Both landing legs of a 90 kg drone bolt to one cross-member in the belly. It has to pass their load to two plywood frames.

Datum: centre plane, midway between the frames, at the height of the frame bolts; x forward, y sideways, z up, in mm.

- Frame faces: x = ±38.1, each with M6 bolts at y = ±68.
- Leg screws: M6, from below, at x = ±25, y = ±14 and ±84. They can only be turned from below. The legs' top faces lie at z = −48. Round each screw a spacer tube, 14 mm across and 61.24 mm long, stands on the leg and bears against the cross-member from below.
- Room: z = −30 to 74; the belly narrows to y = ±105 at z = −14, at the rear frame.

At a hard landing each foot, at y = ±381, is pushed up with 1,471 N. Mass matters. 40 a year.

Each leg pries on its screws: the spacers round the outer pair push the web up, and the inner pair pulls it down. Between the legs this leaves a bending moment of about 460 N m.

A standard 6061-T6 channel, 76.2 x 31.75 x 4.76 mm, fits the gap between the frames exactly. It only needs sawing to 200 mm and drilling. Mounted web up, its flanges lie flat on the frames and take the frame bolts in 6.6 mm holes, 18 mm under the top.

The web has eight 8.7 mm holes for press-in nuts. The nuts' heads lie on top, so the leg screws pull them into the web, and nobody has to hold a nut inside the belly.

The weakest section is at the inner holes: 460,000 / 2,290 mm³ = 201 MPa, against 276 MPa yield. There the flanges' free edges are in tension, so they can't buckle.

CAD program (build123d, mm):

```python
"""Leg beam. A channel across the belly; here the top of its web lies on z = 0, which is 18 above the brief's datum."""

from build123d import *

LEG_BOLTS = [(dx, y) for dx in (-25, 25) for y in (14, 84)]
BEAM, BEAM_TOP, BEAM_BOLT = (76.2, 31.75, 4.76, 200), -240, (68, -258)  # channel: width, height, wall, length
X = Vector(1, 0, 0)
Z = Vector(0, 0, 1)
DOWN = (Align.CENTER, Align.CENTER, Align.MAX)


def spot(at, z_dir=Z, x_dir=None):
    return Plane(origin=at, x_dir=x_dir, z_dir=z_dir).location


CLINCH = (11, 8.7, 4)  # self-clinching nut M6: body, shank, height

width, height, wall, length = BEAM
with BuildPart() as beam:
    Box(width, length, height, align=DOWN)
    with Locations((0, 0, -wall)):
        Box(width - 2 * wall, length, height, align=DOWN, mode=Mode.SUBTRACT)
    with Locations(*[(dx, way * y, 0) for dx, y in LEG_BOLTS for way in (1, -1)]):
        Hole(CLINCH[1] / 2)
    with Locations(*[spot((0, way * BEAM_BOLT[0], BEAM_BOLT[1] - BEAM_TOP), X) for way in (1, -1)]):
        Hole(6.6 / 2)

result = beam.part
```
